Two battery packs stand side by side in a drone, 140 mm wide together and 5.6 kg in all. Each end rests on a level metal cradle, and this part goes between cradle and packs. Along the packs, measured from their middle, the cradle is flat from 63 to 106 mm. Two screw heads stand up from it at 86 mm, 63 mm to each side of the centre line; they are 5.7 mm across and 1.65 high. Between them the cradle has three 24 mm holes, 30 mm apart. The packs mustn't touch the heads, even in a 3 g landing, and may stand at most 5 mm above the cradle. The yearly need is 600.

Packs with soft sides want a wide, soft seat, so I use closed-cell foam with its own adhesive, cut from sheet. The pad is 140 mm long, the full width of both packs, and 32 mm wide, which leaves room on the cradle's flat.

Each end carries 27 N, or 82 N at 3 g. Over the roughly 3,100 mm² that lie on metal, that is 27 kPa, which a firm foam bears without going flat. At 3 mm thick it stands 1.35 mm above the screw heads, and it keeps inside the 5 mm allowed. Two 7 mm holes, 126 mm apart, clear the heads by 0.65 mm all round. They sit 6 mm off the pad's centre line. The corners have a 2 mm radius.

The model, in build123d:

```python
"""Pack pad. The origin is the pad's centre, on the cradle and 80 mm from the packs' middle; X points toward the packs' near end."""

from build123d import *

BACKING_R = 2
ARCH_Y = 63
GEAR_BOLT_X = 86
PACKS = (210, 140)
PACK_PAD, PACK_PAD_T, PACK_PAD_X, PACK_PAD_HOLE = (32, PACKS[1]), 3, 80, 7  # keeps the packs off the screw heads

with BuildPart() as pad:
    with BuildSketch():
        RectangleRounded(*PACK_PAD, BACKING_R)
    extrude(amount=PACK_PAD_T)
    with Locations(*[(GEAR_BOLT_X - PACK_PAD_X, y) for y in (-ARCH_Y, ARCH_Y)]):
        Hole(PACK_PAD_HOLE / 2)

result = pad.part
```
